Our oil mist collector is two square cabinet modules with a steel fan plate clamped between them. I need the seal that goes on each side of that plate. The chamber below is under suction and the one above under pressure; the fan makes an estimated 1,800 Pa, still to be tested.

All positions are from the cabinet's axis. The modules' flanges run from 326 mm out to the wall's outer face at 356 mm. They are folded from 2.5 mm sheet with a 2.5 mm inside radius. The 652 mm square opening must stay clear.

Twelve M8 bolts stand 339 mm out, three to a side, at 0 and ±260 mm. Round each is a steel spacer, 15 mm in diameter, that stops the joint at 2.5 mm. Two 6 mm dowels pass through at the back, 339 mm out and 300 mm to either side.

Expect oil, coolant and 5 to 40 °C. At two per collector, that makes 800 a year.

The joint closes to a fixed 2.5 mm, so the seal must be soft and thicker than that. I chose oil-resistant foam, 4 mm thick. It is squeezed by 1.5 / 4 = 37.5 %, which takes up the unevenness of folded flanges while the bolts pull up on the steel spacers.

The gasket is one closed frame, die-cut, so there are no corner joints to leak. It is 702 mm square outside, because the flange's flat ends where its bend begins, 356 - 5 = 351 mm from the axis. Inside it is 652 mm square, flush with the opening.

The twelve holes are 15.5 mm wide and slip over the 15 mm spacers, which also locate the gasket. They leave 4.2 mm of foam on the outer side and 5.2 mm on the inner, so the seal runs unbroken past every bolt. Two 6.6 mm holes clear the dowels.

The model, in build123d:

```python
"""Flange gasket."""

from build123d import *

WALL = 2.5
PLATE = 5
DOWEL_D = 6  # ISO 2338
HALF = 356
FLAT = HALF - 2 * WALL  # where a wall's bend begins
FLANGE = 30
OPENING = HALF - FLANGE
GASKET = 4
GASKET_SPACER_D = 15
FLANGE_BOLT_AT = 339
FLANGE_BOLT_PITCH = 260
SEAM_DOWEL_Y = 300
CLEAR = {3: 3.4, 4: 4.5, 5: 5.5, 6: 6.6, 8: 9, 10: 11}
SIDES = (-1, 1)
QUARTERS = [Rot(0, 0, 90 * k) for k in range(4)]
FLANGE_HOLES = [turn * Pos(FLANGE_BOLT_AT, k * FLANGE_BOLT_PITCH) for turn in QUARTERS for k in (-1, 0, 1)]
SEAM_DOWELS = [Pos(-FLANGE_BOLT_AT, side * SEAM_DOWEL_Y) for side in SIDES]


def pierce(places, diameter, depth=PLATE + 1):
    with Locations(*places):
        Cylinder(diameter / 2, 2 * depth, mode=Mode.SUBTRACT)


def frame_gasket(thickness, holes):
    with BuildPart() as gasket:
        with BuildSketch():
            RectangleRounded(2 * FLAT, 2 * FLAT, 2)
            Rectangle(2 * OPENING, 2 * OPENING, mode=Mode.SUBTRACT)
        extrude(amount=thickness)
        pierce(holes, GASKET_SPACER_D + 0.5, thickness)
    return gasket.part


with BuildPart() as gasket:
    add(frame_gasket(GASKET, FLANGE_HOLES))
    pierce(SEAM_DOWELS, CLEAR[DOWEL_D])

result = gasket.part
```
